At the tip of each drone arm, this part holds the rotor motor above the tube and houses wiring. The origin is on the motor's axis at the tube's centre height, x outward, z up. The tube, 50 mm outside, comes from inboard and ends at x -88. The motor's four M6 screws lie on a 60 mm circle, above z 44; a guard 2.5 mm thick is clamped between the motor's foot and this part. A speed controller, 92 x 80 mm, sits at z 45 centred on x -109, with screws at x -149.7 and -99, y ±33.7; its terminals need an opening 71 mm wide from x -88 to -67. Three phase leads go up at x 46.5 in a 14 mm grommet. A cover closes the underside, with M5 screws at x -149 and -99, y ±32.5, and small ones at x 28, y ±41. A 36 mm lamp faces outward at x 60. The motor lifts 306 N and twists with 20 N m. Hosed down; 12,000 a year.

Lift acts 122 mm beyond the middle of the tube joint, so the joint sees 37 N m. I mould the seat in 30% glass-filled nylon, as one shell that joins motor, tube and controller. Its half-round saddle covers 68 mm of the tube and is bonded to it. The lower face stops 1 mm above the tube's centre, which leaves a slit, so the cover's screws draw it onto the tube.

The drum under the motor is hollow from below, with a 3.5 mm roof and two 11 mm deep ribs. The tail is hollow from above and closed by the controller. Walls stay thin that way and both halves of the mould pull straight. Holes of 10 mm at the motor screws take steel sleeves, because nylon would creep under their preload. The M5 screws get holes for heat-set inserts. Pads 1 mm high set the squeeze of the controller's gasket.

The part in CadQuery (millimetres):

```python
"""Motor seat."""

import math
import cadquery as cq

DRAFT = 1
BORE_DRAFT = 0.6
GASKET_SET = 1
PILOT = 2.3  # for ST2.9 thread-forming screws
SIDES = (1, -1)
TUBE_D = 50
TUBE_END = -88
WALL = 2.5
POD_R = 65
POD_NOSE = 60
POD_TAIL = -156
TAIL_HALF = 41
SEAT_H = 44
CLAMP_SCREWS, CASE_SCREWS = ([(x, s * y) for x in row for s in SIDES] for row, y in (((-149, -99), 32.5), ((-149.7, -99), 33.7)))
CLAMP_BOSS = 11
HEAT_INSERT = (5, 6, 9)
CASE_PILOT_L = 9
MOTOR_SLEEVE_D, ROOF = 10, 3.5  # sleeves carry the motor screws' preload through roof and guard
SEAT_RIB_HALF = 54.2
SEAT_RIB_Y = 32.5
SEAT_RIB_H = 12
NOSE_SCREWS = [(28, s * 41) for s in SIDES]
ESC_SLOT, PLUG_ROOM = (-77.5, 21, 71), 0.8  # middle, length, width of the opening for terminals and plugs
PHASE_X, PHASE_HOLE = 46.5, 14
LENS_D = 36
ESC_Z = SEAT_H + GASKET_SET
ESC_BOSS = 6.5
FOOT_CIRCLE = 60
POST_OUT = 6.5


def sin(degrees):
    return math.sin(math.radians(degrees))


def cos(degrees):
    return math.cos(math.radians(degrees))


def tan(degrees):
    return math.tan(math.radians(degrees))


def around(diameter, count, first=0):
    """Points evenly spaced on a circle."""
    return [(diameter / 2 * cos(first + 360 * k / count), diameter / 2 * sin(first + 360 * k / count)) for k in range(count)]


X = cq.Vector(1, 0, 0)
Z = cq.Vector(0, 0, 1)
CENTRE = [(0, 0)]
FAR = 200


def panel(length, width, radius=0):
    """Sketch of a rectangle, with round corners if a radius is given."""
    drawn = cq.Sketch().rect(length, width)
    return drawn.vertices().fillet(radius).reset() if radius else drawn


def prism(sketch, start, way, length, draft):
    """A sketch extruded from a point, up or down, narrowing by its draft."""
    return cq.Workplane(cq.Plane(start, X, way)).placeSketch(sketch).extrude(length, taper=draft)


def peg(start, way, diameter, length, draft=0):
    """A round boss or hole from a point along a direction, narrowing by its draft."""
    start = cq.Vector(start)
    if draft:
        return cq.Solid.makeCone(diameter / 2, diameter / 2 - length * tan(draft), length, start, way)
    return cq.Solid.makeCylinder(diameter / 2, length, start, way)


def pod_plan(inset=0, tail=POD_TAIL):
    """The seat seen from above: a drum with a flat nose for the light, and a tail along the tube."""
    return (
        cq.Sketch()
        .circle(POD_R - inset)
        .push([(tail / 2, 0)])
        .rect(-tail, 2 * (TAIL_HALF - inset))
        .reset()
        .push([(POD_NOSE - inset + POD_R / 2, 0)])
        .rect(POD_R, 2 * POD_R, mode="s")
        .reset()
        .clean()
        .vertices("not <X")
        .fillet(16)
        .reset()
        .vertices("<X")
        .fillet(7 - inset)
        .reset()
    )


tray = (TUBE_END + POD_TAIL + 1) / 2
pocket = prism(
    panel(TUBE_END - POD_TAIL - WALL - ROOF, 2 * (TAIL_HALF - ROOF), 4), (tray, 0, SEAT_H), -Z, SEAT_H - ROOF, BORE_DRAFT
)
pocket = pocket.cut(peg((0, 0, 0), -X, TUBE_D + 2 * WALL, FAR))
# the first two screw bosses run on into the rear corners of the tray, the others into its sides
for k, (x, y) in enumerate(CLAMP_SCREWS):
    back = CLAMP_BOSS * (k < 2)
    boss = panel(CLAMP_BOSS + back, 2 * CLAMP_BOSS, CLAMP_BOSS / 2 - 0.5)
    pocket = pocket.cut(prism(boss, (x - back / 2, y + math.copysign(CLAMP_BOSS / 2, y), 0), Z, SEAT_H, BORE_DRAFT))
pocket = pocket.cut(prism(panel(WALL, 3 * TAIL_HALF), (tray, 0, 0), Z, SEAT_H - 14, BORE_DRAFT))

part = prism(pod_plan(), (0, 0, 0), Z, SEAT_H, DRAFT)
part = part.cut(prism(pod_plan(WALL, TUBE_END - PLUG_ROOM), (0, 0, 0), Z, SEAT_H - ROOF, DRAFT))
# the slit across which four screws draw the cap onto the tube
part = part.cut(cq.Workplane("XY").box(2 * FAR, 2 * FAR, GASKET_SET, centered=(True, True, False)))
for side in SIDES:
    part = part.union(prism(panel(2 * SEAT_RIB_HALF, 2), (0, side * SEAT_RIB_Y, SEAT_H - WALL), -Z, SEAT_RIB_H, DRAFT))
for x, y in NOSE_SCREWS:
    part = part.union(cq.Workplane(obj=peg((x, y, 0), Z, POST_OUT, SEAT_H - WALL, -BORE_DRAFT)))
    part = part.cut(peg((x, y, 0), Z, PILOT + 0.05, 9, BORE_DRAFT))
    part = part.cut(peg((x, y, SEAT_H), -Z, 3.6, SEAT_H - 11, BORE_DRAFT))
part = part.cut(pocket)
part = part.cut(peg((TUBE_END + 2, 0, 0), -X, TUBE_D + 0.1, FAR))
part = part.cut(peg((POD_NOSE - 2 * WALL, 0, 0), X, LENS_D, 3 * WALL))
# stops for the controller case, and the sprue's pad
part = part.union(
    cq.Workplane("XY", origin=(0, 0, SEAT_H)).pushPoints(CASE_SCREWS + CENTRE).circle(ESC_BOSS / 2).extrude(GASKET_SET)
)
for x, y in CLAMP_SCREWS:
    part = part.cut(peg((x, y, GASKET_SET), Z, HEAT_INSERT[1] + 0.1, SEAT_H - CASE_PILOT_L, BORE_DRAFT))
for x, y in CASE_SCREWS:
    part = part.cut(peg((x, y, ESC_Z), -Z, PILOT + 0.05, CASE_PILOT_L, BORE_DRAFT))
for points, size in ((around(FOOT_CIRCLE, 4, 45), MOTOR_SLEEVE_D), ([(PHASE_X, 0)], PHASE_HOLE + 0.1)):
    for x, y in points:
        part = part.cut(peg((x, y, SEAT_H), -Z, size, ROOF, BORE_DRAFT))
part = part.cut(prism(panel(*ESC_SLOT[1:], 3), (ESC_SLOT[0], 0, SEAT_H - ROOF), Z, ROOF, 3))

result = part
```
